This cover closes the belly of a small toy aircraft under its battery, and comes off for every charge. Datum: craft centre, z up from the floor, nose toward -y, millimetres.

- Opening: 36.4 × 53.0, corners cut 4.2, underside at z 9.7.
- Front wall, outer face y -27.2: window 11 wide, z 12.3 to 15.3, with a sill reaching back to y -24.9 at z 12.3.
- Rear: M2 insert at (0, 23), mouth at z 15.6. Its M2 × 8 screw has a 4 mm head, a 1.4 mm neck and thread on the last 3 mm only; it must stay with the cover.
- Cell: 20 × 37 × 7, centre (0, -2.2), underside z 10.45. Body ribs hang round it down to z 13.45.
- A connector lies beside the cell from x 13.6 outward.
- Hard landing: the cell pushes with 9.4 N, down, sideways or rearward.
- 150,000 a year.

The sill can carry one end, so a single screw is enough. A nose about 10.5 mm wide hooks over the sill's whole depth, and the screw holds the rear. Of the 9.4 N, the nose takes 4.9 N and the screw 4.5 N.

Injection-moulded PP suits a part handled this often. The plate is 0.75 mm thick, with 0.2 mm of gap round its edge. A rib 3 mm high runs round the cell, 0.3 mm from its sides, and a cross rib stands 0.3 mm behind it. They catch the cell in a crash and stiffen the plate: 69 N·mm over a section modulus of 5.9 mm³ gives about 12 MPa.

The screw's hole is 1.6 mm. The neck slides in it, but the 2 mm thread passes only when turned. A collar above gives the undone thread room. The feed stub stands inside, between rib and rim, so the fitted edge stays clean. Six slots vent the compartment.

CAD program (CadQuery, mm):

```python
"""Battery door. Lies inside the box's rim; its nose lies on the sill and fills the front wall's window, and the captive screw holds the rear."""

import math
import cadquery as cq

WALL = 0.75
DRAFT = 1
BOX_BOTTOM, BOX_HALF, BOX_CORNER = 9.7, (18.9, 27.2), 4.6
BOX_RIM = 0.7
LATCH_W, LATCH_Z, LATCH_H = 11, 12.3, 3
SILL_DEPTH = 2.3
DOOR_GAP = 0.2
SILL_Y, NOSE_Z = SILL_DEPTH - BOX_HALF[1], LATCH_Z + 0.05
CELL, CELL_Y = (20, 37, 7), -2.2  # lithium-polymer pouch 702035 with its protection board
CELL_Z = BOX_BOTTOM + WALL
CELL_PLAY = 0.3  # the door's ribs stand nearer to the cell than the body's hanging ribs, so that they take it in a crash
DOOR_RIB_X, DOOR_RIB_Y, DOOR_RIB_TOP = CELL[0] / 2 + CELL_PLAY + WALL / 2, 21, CELL_Z + 3
CELL_STOP_Y, CELL_STOP_LEAD = CELL_Y + CELL[1] / 2 + CELL_PLAY, (0.4, 0.8)  # the rib behind the cell, and its lead-in
DOOR_SPRUE_D, DOOR_SPRUE = 1.6, (-6, 23.5)  # the stub on which the door is fed, behind its rib: clear of the box's rim and of the cell
DOOR_SCREW, DOOR_SEAT, DOOR_SEAT_T = (0, 23), BOX_BOTTOM + 1.7, 1
DOOR_SCREW_D = 2
DOOR_THREAD_L = 3
DOOR_NECK_D = 1.4
DOOR_HEAD_D = 4
INSERT_Z = DOOR_SEAT + DOOR_SEAT_T + DOOR_THREAD_L + 0.2  # the undone thread has room in the door's collar


def turned(points, at=(0, 0)):
    """A profile of (radius, z) revolved about the upright axis through at."""
    return cq.Workplane("XZ").polyline(points).close().revolve(360, (0, 0, 0), (0, 1, 0)).translate((*at, 0))


def post(d, z0, z1, at=(0, 0), draft=DRAFT):
    """A boss or core pin: d at its free end z1, wider toward its root z0."""
    root = d / 2 + abs(z1 - z0) * math.tan(math.radians(draft))
    return turned([(0, z0), (root, z0), (d / 2, z1), (0, z1)], at)


def rib(x0, x1, y0, y1, root, tip, draft=DRAFT):
    """A block with these sizes at its tip, wider toward its root."""
    w, l = x1 - x0, y1 - y0
    grow = 2 * abs(root - tip) * math.tan(math.radians(draft))
    return (
        cq.Workplane("XY", origin=((x0 + x1) / 2, (y0 + y1) / 2, tip))
        .rect(w, l)
        .workplane(offset=root - tip)
        .rect(w + grow, l + grow)
        .loft(ruled=True)
    )


def chamfered(half, corner, grow=0):
    """A rectangle with cut corners, all its sides moved out by grow."""
    x, y = half[0] + grow, half[1] + grow
    corner += grow * (2 - math.sqrt(2))
    return [(x, corner - y), (x, y - corner), (x - corner, y), (corner - x, y), (-x, y - corner), (-x, corner - y), (corner - x, -y), (x - corner, -y)]


def collar_bore():
    return post(DOOR_SCREW_D + 0.4, INSERT_Z, DOOR_SEAT + DOOR_SEAT_T, DOOR_SCREW)


def door_holes():
    """The screw's counterbore, the hole that keeps it, and the vents beside the cell."""
    head, neck = DOOR_HEAD_D / 2 + 0.15, DOOR_NECK_D / 2 + 0.1
    screw = turned([(0, BOX_BOTTOM), (head + 0.03, BOX_BOTTOM), (head, DOOR_SEAT), (neck, DOOR_SEAT),
                    (neck, DOOR_SEAT + DOOR_SEAT_T), (0, DOOR_SEAT + DOOR_SEAT_T)], DOOR_SCREW)
    vents = cq.Workplane("XY", origin=(0, 0, BOX_BOTTOM)).rarray(29, 12, 2, 3).slot2D(9, 1.6, 90).extrude(WALL)
    return screw.union(vents)


top, face, upright = BOX_BOTTOM + WALL, -BOX_HALF[1], SILL_Y + DOOR_GAP
half, nose_top, t = LATCH_W / 2 - DOOR_GAP, LATCH_Z + LATCH_H - 0.5, WALL / 2

edge = -BOX_RIM - DOOR_GAP
door = (
    cq.Workplane("XY", origin=(0, 0, BOX_BOTTOM))
    .polyline(chamfered(BOX_HALF, BOX_CORNER, edge))
    .close()
    .workplane(offset=WALL)
    .polyline(chamfered(BOX_HALF, BOX_CORNER, edge - WALL * math.tan(math.radians(DRAFT))))
    .close()
    .loft(ruled=True)
    .cut(rib(-half - 0.2, half + 0.2, face, upright + 0.3, top + 1, BOX_BOTTOM - 1, 0))
)

# the nose on its upright
nose = (
    cq.Workplane("YZ")
    .polyline([(upright + 0.08, BOX_BOTTOM), (upright + 1.25, BOX_BOTTOM), (upright + 1.15, DOOR_RIB_TOP), (face + 0.9, DOOR_RIB_TOP), (face + 0.75, nose_top),
               (face + 0.05, nose_top), (face, NOSE_Z), (upright + 0.03, NOSE_Z)])
    .close()
    .extrude(half + 1, both=True)
    .intersect(rib(-half, half, face - 1, 0, nose_top + 1, BOX_BOTTOM, -DRAFT))
)

# a rib round the cell holds its sides, and carries a hard landing to nose and screw
cell_rib = rib(-DOOR_RIB_X - t, DOOR_RIB_X + t, upright + 0.35, DOOR_RIB_Y + t, top, DOOR_RIB_TOP, 0.6).cut(
    rib(t - DOOR_RIB_X, DOOR_RIB_X - t, upright + 0.35 + WALL, DOOR_RIB_Y - t, DOOR_RIB_TOP, top, 0.6)
)

# a cross rib holds the cell's rear end
y, (lead_w, lead_h) = CELL_STOP_Y, CELL_STOP_LEAD
cell_stop = (
    cq.Workplane("YZ")
    .polyline([(y, top), (y + WALL + 0.1, top), (y + WALL + 0.05, DOOR_RIB_TOP), (y + lead_w, DOOR_RIB_TOP), (y + 0.03, DOOR_RIB_TOP - lead_h)])
    .close()
    .extrude(DOOR_RIB_X, both=True)
)

result = (
    door.union(nose)
    .union(cell_rib)
    .union(cell_stop)
    .union(post(DOOR_HEAD_D + 0.3 + 2 * WALL, top, DOOR_SEAT + DOOR_SEAT_T, DOOR_SCREW))  # the screw's seat and its collar
    .union(post(DOOR_HEAD_D + 0.2, DOOR_SEAT + DOOR_SEAT_T, INSERT_Z, DOOR_SCREW))
    .union(post(DOOR_SPRUE_D, top, INSERT_Z, DOOR_SPRUE))
    .cut(door_holes())
    .cut(collar_bore())
)
```
